Job: take the drive from a small pinion in a servo's gear train and pass it to the shaft on which this wheel sits. 300 are needed a year.

Measured from the shaft's shoulder, along its axis:

- Pinion: 12 teeth, module 0.5, 20°, shift +0.4, on centres of 14 mm; its teeth cover the whole length from 0 to 6 mm.
- Reduction: 44 to 12.
- Shaft: hardened seat from 0 to 6 mm. The first 2 mm carry a raised straight knurl, the rest is ground to 7.52 mm.
- A thrust washer faces the wheel's far side, from 6.1 mm.
- Another shaft's hub leaves 11.65 mm of radius.
- Torque: 4.9 N m at peak, with an allowance for the gears' losses; about 12 N m in rare shocks.
- Grease, ±131° of motion in both directions.

The reduction gives 44 teeth. With a shift of −0.4 against the pinion's +0.4, the centres stay at 14 mm, and the tip circle is 22.6 mm, 0.35 mm inside the room.

Peak torque puts 4.9 / 0.011 = 445 N on the teeth. Over a 6 mm face that is 445 / (6 × 0.5) = 148 MPa, or about 400 MPa at the root with a form factor of 0.37. The flanks see far more, so the wheel is 16MnCr5, turned, hobbed and carburised.

The bore is masked from carburising, so that it stays softer than the knurl, and is ground to 7.5 mm after hardening. It presses on the 7.52 mm seat, which centres it, and the knurl bites in at the shoulder. Chamfers of 0.3 mm at both ends lead it on.

The wheel is a plain disc. There are 6.4 mm of metal between bore and tooth root, enough for the press fit, and its flat rear face runs against the washer.

CAD program (FreeCAD, mm):

```python
"""Third wheel."""

import FreeCAD as App
import Part
from FreeCAD import Vector
from math import acos, cos, degrees, pi, radians, sin, tan


class Gear:
    def __init__(self, module, teeth, shift, backlash, pressure_angle=20):
        self.module = module
        self.teeth = teeth
        self.shift = shift
        self.backlash = backlash
        self.pressure_angle = pressure_angle

    @property
    def pitch_d(self):
        return self.module * self.teeth

    @property
    def tip_d(self):
        return self.module * (self.teeth + 2 + 2 * self.shift)

    @property
    def root_d(self):
        return self.module * (self.teeth - 2.5 + 2 * self.shift)

    @property
    def base_d(self):
        return self.pitch_d * cos(radians(self.pressure_angle))

    def half_tooth(self, radius):
        """Half the angle that an involute tooth spans at a radius, in degrees."""
        angle, roll = radians(self.pressure_angle), acos(min(self.base_d / 2 / radius, 1))
        thickness = self.module * (pi / 2 + 2 * self.shift * tan(angle)) - self.backlash
        return degrees(thickness / self.pitch_d + tan(angle) - angle - tan(roll) + roll)


class Hub:
    """A wheel's press seat: bore, its length (the wheel is drawn from the shaft's shoulder, at Z = 0), and the bore's chamfer."""
    def __init__(self, bore, length, lead_in):
        self.bore = bore
        self.length = length
        self.lead_in = lead_in


def polar(radius, angle):
    return Vector(radius * cos(radians(angle)), radius * sin(radians(angle)), 0)


LEAD_IN = 0.3
WHEEL_3 = Gear(0.5, 44, -0.4, 0.015)
HUB_3 = Hub(7.5, 6, LEAD_IN)


def half_section(points):
    """(radius, z) points, to be revolved about Z."""
    corners = [Vector(r, 0, z) for r, z in points]
    return Part.Face(Part.makePolygon(corners + corners[:1]))


def gear_outline(gear):
    """Involute teeth, one of them on +X."""
    root, tip, pitch, half_tooth = gear.root_d / 2, gear.tip_d / 2, 360 / gear.teeth, gear.half_tooth
    foot = gear.base_d / 2
    radii = [foot + (tip - foot) * (k / 4) ** 1.5 for k in range(5)]
    tooth = []
    for side in (-1, 1):
        flank = Part.BSplineCurve()
        flank.interpolate([polar(r, side * half_tooth(r)) for r in radii])
        line = Part.LineSegment(polar(root, side * half_tooth(root)), polar(foot, side * half_tooth(foot)))
        if side < 0:
            top = Part.Arc(polar(tip, -half_tooth(tip)), polar(tip, 0), polar(tip, half_tooth(tip)))
            tooth += [line, flank, top]
        else:
            gap = Part.Arc(polar(root, half_tooth(root)), polar(root, pitch / 2), polar(root, pitch - half_tooth(root)))
            tooth += [flank, line, gap]
    edges = [curve.toShape() for curve in tooth]
    return Part.Face(Part.Wire([edge.rotated(Vector(0, 0, 0), Vector(0, 0, 1), k * pitch)
                                for k in range(gear.teeth) for edge in edges]))


gear = WHEEL_3
hub = HUB_3

wheel = gear_outline(gear).extrude(Vector(0, 0, hub.length))
r, edge = hub.bore / 2, hub.lead_in
bore = half_section([(0, 0), (r + edge, 0), (r, edge), (r, hub.length - edge), (r + edge, hub.length), (0, hub.length)])

result = wheel.cut(bore.revolve(Vector(0, 0, 0), Vector(0, 0, 1), 360))
Part.show(result)
```
